This part joins the camera nose of a pipe robot to the frame of its drive module. Ten are needed a year. Heights run backward from the nose's rear face; x and y cross at the axis.

- Nose: 130 mm bore, and four M4 threads on radius 70.5 at 45° to the axes.
- Frame: two 8 mm plates at x = ±26.5 end at height 7, with M4 threads in their ends at y = ±32.
- Two rolled shells, 152 mm inside and 2 mm thick, start at height 7 around +x and −x. Their M3 screws sit at height 11.5, 30° either side of the x axis.
- Folded wheel carriers, 78 mm wide across x, come forward to height 10 at +y and −y.
- Leads up to 4.5 mm, with plugs, pass near x = ±47.
- If the nose hits an obstacle, 880 N comes along the axis.

The part must centre the nose and the shells on one axis, so it is turned from 6061 in two chuckings, then milled and drilled in a jig.

A 7 mm plate fills the space between nose and frame. In front, a 3 mm high ring of 129.94 mm locates in the nose's bore. Behind, a lip of 152 mm diameter and 9 mm length carries the shells. The lip is 9 mm thick, which gives the M3 screws a full thread and seats the 7 mm heads of the nose screws.

The carriers fold to 3 mm behind the plate, so the lip is milled away over 80 mm at top and bottom. That is 1 mm a side more than the carrier's full width.

Countersunk holes take the frame's M4 screws, whose heads would otherwise stand up inside the nose. Four 26 mm holes on radius 47 pass plugs as well as leads. The centre has a 40 mm hole.

CAD program (FreeCAD, mm):

```python
"""Front bulkhead. z runs backward; the nose's rear face, height 0 in the brief, lies at z = 55."""

from math import cos, radians, sin
import FreeCAD as App
import Part
from FreeCAD import Vector

BODY_R, SKIN = 78, 2
SEAT_R = BODY_R - SKIN
BAND_R = 80
BAND_IN_R = 65
BAND_END = 55
BAND_SCREW_R = 70.5
BULKHEAD_END = 62
BULKHEAD_LAP = 9
DRIVE_SLOT = 40
SHELL_SCREW_ANGLE = 30
SHELL_SCREW_IN = 4.5
CHASSIS_IN = 22.5
CHASSIS_T = 8
CHASSIS_MID = CHASSIS_IN + CHASSIS_T / 2
CHASSIS_FRONT_SCREW = 32
CLEAR = {2: 2.4, 3: 3.4, 4: 4.5, 5: 5.5}
SUNK_HEAD = 2.24  # ISO 10642 head, in diameters


def polar(r, angle):
    return r * cos(radians(angle)), r * sin(radians(angle))


def circle_of(r, angles):
    return [polar(r, a) for a in angles]


def corners(x, y):
    return [(x, y), (-x, y), (-x, -y), (x, -y)]


DIAGONALS = (45, 135, 225, 315)
SHELL_ANGLES = (SHELL_SCREW_ANGLE, -SHELL_SCREW_ANGLE, 180 + SHELL_SCREW_ANGLE, 180 - SHELL_SCREW_ANGLE)


def turned(points):
    """Revolves a section of (radius, height) points about z."""
    outline = [Vector(r, 0, z) for r, z in points]
    face = Part.Face(Part.makePolygon(outline + outline[:1]))
    return face.revolve(Vector(0, 0, 0), Vector(0, 0, 1), 360)


def holes(points, z, d, depth):
    """Plain holes that run up from height z."""
    return [Part.makeCylinder(d / 2, depth, Vector(x, y, z)) for x, y in points]


def countersunk(points, z, d, depth):
    head, hole = SUNK_HEAD * d / 2, CLEAR[d] / 2
    sinks = [Part.makeCone(head, hole, head - hole, Vector(x, y, z)) for x, y in points]
    return sinks + holes(points, z, CLEAR[d], depth)


def radial_holes(angles, z, d, r_in, r_out):
    return [Part.makeCylinder(d / 2, r_out - r_in, Vector(*polar(r_in, a), z), Vector(*polar(1, a), 0))
            for a in angles]


BAND_SCREWS = circle_of(BAND_SCREW_R, DIAGONALS)

pilot, lap = BAND_IN_R - 0.03, BULKHEAD_END + BULKHEAD_LAP
bulkhead = turned([
    (20, BAND_END), (pilot - 4, BAND_END), (pilot - 4, BAND_END - 3), (pilot - 0.5, BAND_END - 3),
    (pilot, BAND_END - 2.5), (pilot, BAND_END), (BODY_R + 1, BAND_END), (BODY_R + 1, BULKHEAD_END - 1),
    (BODY_R, BULKHEAD_END), (SEAT_R, BULKHEAD_END), (SEAT_R, lap - 0.5), (SEAT_R - 0.5, lap),
    (SEAT_R - 9, lap), (SEAT_R - 9, BULKHEAD_END), (20, BULKHEAD_END)])
slot = Part.makeBox(2 * DRIVE_SLOT, 2 * BAND_R, BULKHEAD_LAP + 1, Vector(-DRIVE_SLOT, -BAND_R, BULKHEAD_END))
bulkhead = bulkhead.cut(slot).removeSplitter()

tools = holes(circle_of(47, range(0, 360, 90)), BAND_END, 26, BULKHEAD_END - BAND_END)  # cable ways
tools += countersunk(corners(CHASSIS_MID, CHASSIS_FRONT_SCREW), BAND_END, 4, BULKHEAD_END - BAND_END)
tools += holes(BAND_SCREWS, BAND_END, CLEAR[4], lap - BAND_END)
tools += radial_holes(SHELL_ANGLES, BULKHEAD_END + SHELL_SCREW_IN, 3, SEAT_R - 10, BODY_R)

result = bulkhead.cut(tools).removeSplitter()
Part.show(result)
```
